Two steel rails, 0.8 thick with outer faces 49 apart, need a cross member that ties them together and carries a small circuit board on a plastic tray. Measure from the midpoint between the rails, x to the right and y inward.

The rails have slots 5.1 long and 1.2 high at y −5.2 and +5.2 on the left, −5.2 and +3.5 on the right. Round each slot the sheet is set inward by 0.25, and nothing may stand outside the rails' outer faces. The tray's M3 screw comes down at (5.5, 3). Its two locating pegs, 1.92 in diameter and 0.9 long, sit at (0.9, 5.3) and (0.9, −5). Light must pass upward just beyond y 8.1. The plug on the board pushes and pulls with up to 40 N along y. The joint is never undone. We need 100,000 a year.

A flat strip of galvanised steel, 1.0 thick and 16 wide, does this with no bends and comes off a progressive die. Its shoulders are 46.9 apart and bear on the set-in sheet, so they hold the rails at their spacing.

Four tenons, 4.8 wide, pass through the slots and are staked. The heads spread to 5.8 x 1.7, larger than the 5.1 x 1.2 slots, and are only 0.25 thick, so they end flush with the rails. Forty newtons over four tenons is about 2 MPa in shear. The uneven right-hand pair lets the strip in one way only.

A self-clinching M3 nut takes the screw, since 1.0 of sheet is too little thread. Its hole is 4.25 +0.08/0, since the usual nut's shank measures up to 4.22: a hole of 4.2 would be up to 0.02 too small to let it in. One peg gets a round 2.0 hole and the other a slot 2.6 long, so their spacing can vary without binding. The edge at y 8 leaves the light free.

The part in FreeCAD (millimetres):

```python
"""Bridge. With proud: the blank, whose tenons stand out so far before they are staked."""

import FreeCAD as App
import Part
from FreeCAD import Vector

W = 49
T = 0.8
BRIDGE_Y = 60.5
BRIDGE_W = 16
BRIDGE_T = 1
TENON_W = 4.8
TENON_Y = 5.2
TENONS = {-1: (-TENON_Y, TENON_Y), 1: (-TENON_Y, 3.5)}  # left and right; the uneven pair lets it in one way only
STAKE_L, STAKE_W, STAKE_END, STAKE_H = 5.8, 1.7, 2, 0.25
NUT_HOLE = 4.25  # +0.08/0, for a shank of up to 4.22
BOARD_AT = (30, 63.5)
PIN_HOLE = 2
PIN_SLOT = 2.6
PEGS = [(-4.6, 2.3), (-4.6, -8)]  # from the nut hole


def centred_box(length, width, height, x=0, y=0):
    return Part.makeBox(length, width, height, Vector(x - length / 2, y - width / 2, -height / 2))


def slot_prism(length, width, height, base):
    """A slot along Y, centred on base and extruded up from it."""
    r = width / 2
    s = (length - width) / 2
    a, b = base + Vector(r, -s, 0), base + Vector(r, s, 0)
    c, d = base + Vector(-r, s, 0), base + Vector(-r, -s, 0)
    wire = Part.Wire([
        Part.LineSegment(a, b).toShape(),
        Part.Arc(b, base + Vector(0, s + r, 0), c).toShape(),
        Part.LineSegment(c, d).toShape(),
        Part.Arc(d, base + Vector(0, -s - r, 0), a).toShape(),
    ])
    return Part.Face(wire).extrude(Vector(0, 0, height))


def bridge_blank(proud=0):
    """Its shoulders hold the rails apart, and its tenons pass through them."""
    hole, slot = PEGS
    tenons = [
        centred_box(T + proud, TENON_W, BRIDGE_T, side * (W / 2 - STAKE_H + (proud - T) / 2), y)
        for side in TENONS
        for y in TENONS[side]
    ]
    nut = Vector(BOARD_AT[0] - W / 2, BOARD_AT[1] - BRIDGE_Y, -BRIDGE_T / 2)
    body = centred_box(W - 2 * (T + STAKE_H), BRIDGE_W, BRIDGE_T)
    body = body.cut(Part.makeCylinder(NUT_HOLE / 2, BRIDGE_T, nut))
    # a round hole, and a slot that points at it
    body = body.cut(Part.makeCylinder(PIN_HOLE / 2, BRIDGE_T, nut + Vector(*hole, 0)))
    body = body.cut(slot_prism(PIN_SLOT, PIN_HOLE, BRIDGE_T, nut + Vector(*slot, 0)))
    return body.multiFuse(tenons).removeSplitter()


proud = 0

bridge = bridge_blank(proud)
if not proud:
    stake_y = (STAKE_L - STAKE_END) / 2
    ends = []
    for y in (-stake_y, stake_y):
        end = centred_box(STAKE_H, STAKE_END, STAKE_W, 0, y)
        along_x = [e for e in end.Edges if abs(e.Vertexes[0].X - e.Vertexes[1].X) > STAKE_H / 2]
        ends.append(end.makeFillet(T / 2, along_x))
    stake = centred_box(STAKE_H, TENON_W, BRIDGE_T).multiFuse(ends).removeSplitter()
    for side, tenons in TENONS.items():
        for y in tenons:
            bridge = bridge.fuse(stake.translated(Vector(side * (W - STAKE_H) / 2, y, 0)))
    bridge = bridge.removeSplitter()

result = bridge
Part.show(result)
```
